Once a satellite of about 270 kg is complete, it is measured and then balanced about its spin axis with loose weights.

The weights go on wherever a pair of M5 threads, 36 mm apart, is free; the lower pairs are 658 mm from the axis and the upper ones 970 mm. The finished mass centre must lie within 2 mm of the axis, so one weight should not shift it by more than 1.5 mm. About 7 kg will be needed in all, and up to 2 kg of that at one place, held by the same two screws, at most 35 mm long and with 10 mm of thread engaged.

They must not disturb magnetic sensors, and the technicians should be able to trim one on the spot. Allow for 21 a year.

One weight at 970 mm may shift 270 kg by 1.5 mm, so it can be up to 0.41 kg. I make it 0.325 kg, which shifts the centre by 1.2 mm there and by 0.8 mm at 658 mm; finer steps come from moving a plate or sawing a piece off.

Two kilograms at one place is then a stack of six. The screws leave 25 mm for it, so a plate may be 4 mm thick, and the weight asks for 120 x 80 mm in brass. In aluminium the same stack would weigh a third as much. Steel would do for weight, but it is magnetic.

Brass C360 comes as flat bar, so each plate is a sawn length with two 5.5 mm holes, 36 mm apart on its centre line, and tumbled edges. It needs no finish, and a plate that has been trimmed looks and behaves like the rest.

The part in CadQuery (millimetres):

```python
"""Balance weight. One plate of a stack."""

import cadquery as cq

CLEAR = {3: 3.4, 4: 4.5, 5: 5.5, 6: 6.6, 8: 9, 10: 10.5}
BRACKET_HOLES = ((-18, 18), (64, 94))
WEIGHT = (120, 80, 4)


def grid(xs, ys):
    return [(x, y) for x in xs for y in ys]


WEIGHT_HOLES = grid(BRACKET_HOLES[0], [0])

weight = (
    cq.Workplane("XY")
    .box(*WEIGHT, centered=(True, True, False))
    .faces(">Z")
    .workplane()
    .pushPoints(WEIGHT_HOLES)
    .hole(CLEAR[5])
)

result = weight
```
